This upright plate carries the shoulder of an underwater arm. Datum: the shoulder axis; aft and up are positive, in mm.

- Servo on the inner face: M3 screws at (−12, ±12) and (46, ±12). Its horn turns in a bush pressed into a 23 mm bore.
- Base plate: top at −75.5, from −10 to 69 aft. M3 screws rise at −3 and 59; two angle brackets outside take M4 at 10 and 42, height −62.5.
- Cross bar: M3 into the front edge, height −40.5.
- The link sweeps 2 mm outside. Folded, it leans 1.5 degrees aft, and its 16 mm thick fork must rest on the plate up to 70 above the axis. A leaf spring sits 84.5 up the link's line, on M3 screws 27 and 35 behind it.
- After 120 degrees a 6 mm pin at (21.6, 23.1) stops the link.

The servo stalls at 14.7 N·m. Sea water; three a year.

Nearly everything here lies in one plane, so the part is a 6 mm plate of 6061, milled to outline and anodised. A bent sheet could not hold a bored bush seat and reamed pin hole as truly.

Because the link passes only 2 mm away, the four servo screws sink their heads in counterbores 3.2 deep.

Behind the link the plate rises into a horn. Its front edge lies 8 mm behind the link's line, half the fork's thickness, and stops the folded arm. At stall the fork presses there with about 14.7 / 0.065 = 226 N. The horn's top is the seat for the leaf spring.

The pin hole is reamed to 5.98 for a press fit. At stall the pin takes 14.7 / 0.030 = 490 N, about 8 mm outside the plate's middle. That makes 14 + 109 = 123 MPa at the edge of the 6 by 6 mm bearing, under half of the yield.

Base, bar and spring use M3 threads in the plate's edges, 9 mm long, drilled in a jig. Two windows lighten it.

The part in build123d (millimetres):

```python
"""Shoulder cheek. x runs aft and y up, with the shoulder axis at (96, 126); z runs outward from the inner face."""

import math
from collections import namedtuple
from functools import cache
from build123d import *

Bore = namedtuple("Bore", "at along d depth tap seat fine ream", defaults=(0, None, 0, 0))
Turned = namedtuple("Turned", "outside inside grooves", defaults=((),))
# Named for the whole vehicle: in this plate EAST points aft, AFT up and DOWN inward
EAST = (1, 0, 0)
AFT = (0, 1, 0)
DOWN = (0, 0, -1)


def sin(degrees):
    return math.sin(math.radians(degrees))


def cos(degrees):
    return math.cos(math.radians(degrees))


def oblong(x0, y0, x1, y1, radius):
    return [(x0, y0, radius), (x1, y0, radius), (x1, y1, radius), (x0, y1, radius)]


PITCH = {2.5: 0.45, 3: 0.5, 4: 0.7, 5: 0.8, 6: 1}
CLEAR = {2.5: 2.9, 3: 3.4, 4: 4.5, 5: 5.5, 6: 6.6}
M3_SEAT = (6.2, 3.2)
RAIL = 15
KEEL_Z = 37
BRACKET_HOLE = 13
BIG_SERVO_SCREWS = [(x, y) for x in (-12, 46) for y in (-12, 12)]
CHEEK = 6
BUSH = 23
SHOULDER = (96, 126)
LINK_LEAN = -1.5
SHOULDER_SWING = 120
STOP_PIN = 6
STOP_TIGHT = 5.98
STOP_REACH = 30
HEEL = (36, 7)
FORK_THICK = 16
FORK_FOOT = (59, 83)
BASE_Z = KEEL_Z + RAIL / 2
BASE_Y = (86, 165)
BASE_TOP = BASE_Z + CHEEK
CHEEK_SCREW_Y, BRACE_Y = {"port": (93, 155), "starboard": (96, 110)}, (106, 138)
BAR_Z = 85.5


def behind_link(along, aft):
    """The x and y of a point behind the folded link."""
    return SHOULDER[0] - along * sin(LINK_LEAN) + aft * cos(LINK_LEAN), SHOULDER[1] + along * cos(LINK_LEAN) + aft * sin(LINK_LEAN)


def stop_hole(axis, angle, aside):
    """A stop's seat in a cheek, beside the link or its heel when that points this way from the axis."""
    return Bore((axis[0] + STOP_REACH * cos(angle) - aside * sin(angle), axis[1] + STOP_REACH * sin(angle) + aside * cos(angle), CHEEK), DOWN, STOP_TIGHT, CHEEK, ream=CHEEK)


CHEEK_TOP, STOP_HIGH, CATCH_HIGH, CATCH_SEAT, CATCH_SCREWS = SHOULDER[1] + 19, 70, FORK_FOOT[1] + 1.5, (22, 40), (27, 35)
SHOULDER_STOP = stop_hole(SHOULDER, LINK_LEAN + SHOULDER_SWING - 90, HEEL[1] + STOP_PIN / 2)
SHOULDER_OUTLINE = [(BASE_Y[0], BASE_TOP), (BASE_Y[1], BASE_TOP), (BASE_Y[1], 100, 20), (SHOULDER[0] + 56, CHEEK_TOP, 6), *((*behind_link(CATCH_HIGH, aft), 1) for aft in CATCH_SEAT[::-1]),
                    (*behind_link(STOP_HIGH, FORK_THICK / 2), 1), (behind_link(19, FORK_THICK / 2)[0], CHEEK_TOP, 4),
                    (SHOULDER[0] - 19, CHEEK_TOP, 8), (SHOULDER[0] - 19, SHOULDER[1] - 17, 6), (BASE_Y[0], SHOULDER[1] - 26, 6)]
SHOULDER_WINDOWS = [oblong(104, 72, 150, 100, 6), oblong(115, 160, 134, 189, 6)]


def edge_tap(y, z, along):
    return Bore((y, z, CHEEK / 2), along, 3, 10.5, 9)


SHOULDER_HOLES = [Bore((SHOULDER[0] + x, SHOULDER[1] + y, CHEEK), DOWN, CLEAR[3], CHEEK, seat=M3_SEAT) for x, y in BIG_SERVO_SCREWS]
CATCH_TAPS = [edge_tap(*behind_link(CATCH_HIGH, aft), (sin(LINK_LEAN), -cos(LINK_LEAN), 0)) for aft in CATCH_SCREWS]
BRACE_TAPS = [Bore((y, BASE_TOP + BRACKET_HOLE, CHEEK), DOWN, 4, CHEEK, CHEEK) for y in BRACE_Y]
BASE_TAPS = {side: [*(edge_tap(y, BASE_TOP, AFT) for y in ys), edge_tap(BASE_Y[0], BAR_Z, EAST)] for side, ys in CHEEK_SCREW_Y.items()}


def outline(corners, plane=Plane.XY):
    """A polygon with its corners rounded or chamfered."""
    with BuildSketch(plane) as sketch:
        turn = sum(a[0] * b[1] - b[0] * a[1] for a, b in zip(corners, [*corners[1:], corners[0]]))
        Polygon(*[c[:2] for c in (corners if turn > 0 else corners[::-1])], align=None)
        for x, y, size in (c for c in corners if len(c) > 2):
            corner = sketch.vertices().sort_by_distance((x, y, 0))[0]
            fillet(corner, size) if size > 0 else chamfer(corner, -size)
    return sketch.sketch


def turn(shape):
    """Revolves a turned piece's section and cuts its grooves."""
    inside = list(shape.inside) or [(0, shape.outside[0][1]), (0, shape.outside[-1][1])]
    if inside[0][1] > shape.outside[0][1]:
        corners = [(0, shape.outside[0][1]), *shape.outside, *inside[::-1]]
    else:
        corners = [*shape.outside, *inside[::-1]]
    revolve(outline([(c[0] / 2, *c[1:]) for c in corners], Plane.XZ), Axis.Z)
    for d, z, wide in shape.grooves:
        groove(d, d + 20, z, wide)


def groove(inner, outer, z, high):
    revolve(outline([(inner / 2, z), (outer / 2, z), (outer / 2, z + high), (inner / 2, z + high)], Plane.XZ), Axis.Z, mode=Mode.SUBTRACT)


def core_of(hole):
    if hole.ream:
        return round(hole.d) - 0.2
    return round(hole.d - (hole.fine or PITCH[hole.d]), 2) if hole.tap else hole.d


@cache
def hole_shape(d, core, depth, tap, seat):
    steps = [*([seat] if seat else []), *([(d, tap)] if tap else []), *([(core, depth)] if tap < depth else [])]
    corners, z = [(0, -1)], -1
    for wide, end in steps:
        corners, z = [*corners, (wide / 2, z), (wide / 2, end)], end
    with BuildPart() as cutter:
        revolve(outline([*corners, (0, depth + 0.3 * core)], Plane.XZ), Axis.Z)
    return cutter.part


def drill(holes):
    """Holes with the drill's point; threads stand at their major diameter."""
    cutters = [Plane(h.at, z_dir=h.along).location * hole_shape(h.d, core_of(h), h.depth, h.tap or h.ream, h.seat) for h in holes]
    add(cutters, mode=Mode.SUBTRACT)


def seat_for_bush(x, y):
    """A bored seat through a cheek, with a lead-in on each face."""
    with Locations((x, y, 0)):
        add(bush_seat(), mode=Mode.SUBTRACT)


@cache
def bush_seat():
    with BuildPart() as seat:
        turn(Turned([(BUSH + 0.8, 0), (BUSH, 0.4), (BUSH, CHEEK - 0.4), (BUSH + 0.8, CHEEK)], []))
    return seat.part


corners = SHOULDER_OUTLINE
holes = [*SHOULDER_HOLES, *BRACE_TAPS, *BASE_TAPS["port"], *CATCH_TAPS, SHOULDER_STOP]
windows = SHOULDER_WINDOWS
bush = SHOULDER
thick = CHEEK

with BuildPart() as plate:
    extrude(outline(corners), thick)
    for window in windows:
        extrude(outline(window), thick, mode=Mode.SUBTRACT)
    if bush:
        seat_for_bush(*bush)
    drill(holes)

result = plate.part
```
